A stainless M8 stud crosses the upper arm of a motor bracket and locks its height: a slotted, notched rail on each side drops over it. On each side, one of these parts fixes the stud to the arm and gives the rail something to run on.
- The arm's outer face is 22.5 mm from the middle plane, and a spacer backs it inside.
- The rail's inner face is at 29.3 mm; it is 2.5 mm thick stainless steel. Its slot and notches are 10 mm wide.
- Leave 0.3 mm between rail and part when the latch is loose.
- A hand knob outside then squeezes the rail against this part.
- The rail presses sideways with up to 0.75 kN.
- Salt water, 4,000 a year.

A nut with a plain collar does all three jobs: it clamps the stud, backs the rail and keeps the rail off the thread. It is phosphor bronze, because stainless on stainless tends to seize, both in the thread and under the sliding rail. It is turned and tapped from hexagon bar.

The hexagon is 6.5 mm long, which brings its shoulder to 29.0 mm and leaves the 0.3 mm of play. It is 16 mm across flats, so the shoulder overlaps the 10 mm slot by 3 mm on each side. The shoulder's corners are bevelled at 30°.

The collar is 9.4 mm across, 0.6 mm smaller than a notch, so the notch drops on freely. It is 2.2 mm long, less than the rail's 2.5 mm, so the knob tightens on the rail and never on the collar. The rail bears 750 / (9.4 × 2.2) = 36 MPa on it.

CAD program (CadQuery, mm):

```python
"""Pin nut: z = 0 is its seat on the arm's outer face, 22.5 mm from the middle plane, and z points outward."""

from math import cos, radians, tan
import cadquery as cq

BOLT = 8
SIDE_PLAY = 0.3
NYLON = 2
SHEET = 2.5
ARM_WIDTH = 45
CHEEK_IN = ARM_WIDTH / 2 + NYLON + SIDE_PLAY
CHEEK_OUT = CHEEK_IN + SHEET
RAIL_IN = CHEEK_OUT + NYLON
PIN_NUT_AF, PIN_NUT_BEVEL, PIN_NUT_HEX = 16, 30, RAIL_IN - SIDE_PLAY - ARM_WIDTH / 2
COLLAR_D, COLLAR_LENGTH = 9.4, 2.2

bevel = cq.Workplane(obj=cq.Solid.makeCone(
    PIN_NUT_AF / 2 + PIN_NUT_HEX / tan(radians(PIN_NUT_BEVEL)), PIN_NUT_AF / 2, PIN_NUT_HEX
))

nut = (
    cq.Workplane("XY")
    .polygon(6, PIN_NUT_AF / cos(radians(30)))
    .extrude(PIN_NUT_HEX)
    .intersect(bevel)
    .faces(">Z")
    .workplane()
    .circle(COLLAR_D / 2)
    .extrude(COLLAR_LENGTH)
    .faces(">Z")
    .workplane()
    .hole(BOLT)
)

result = nut
```
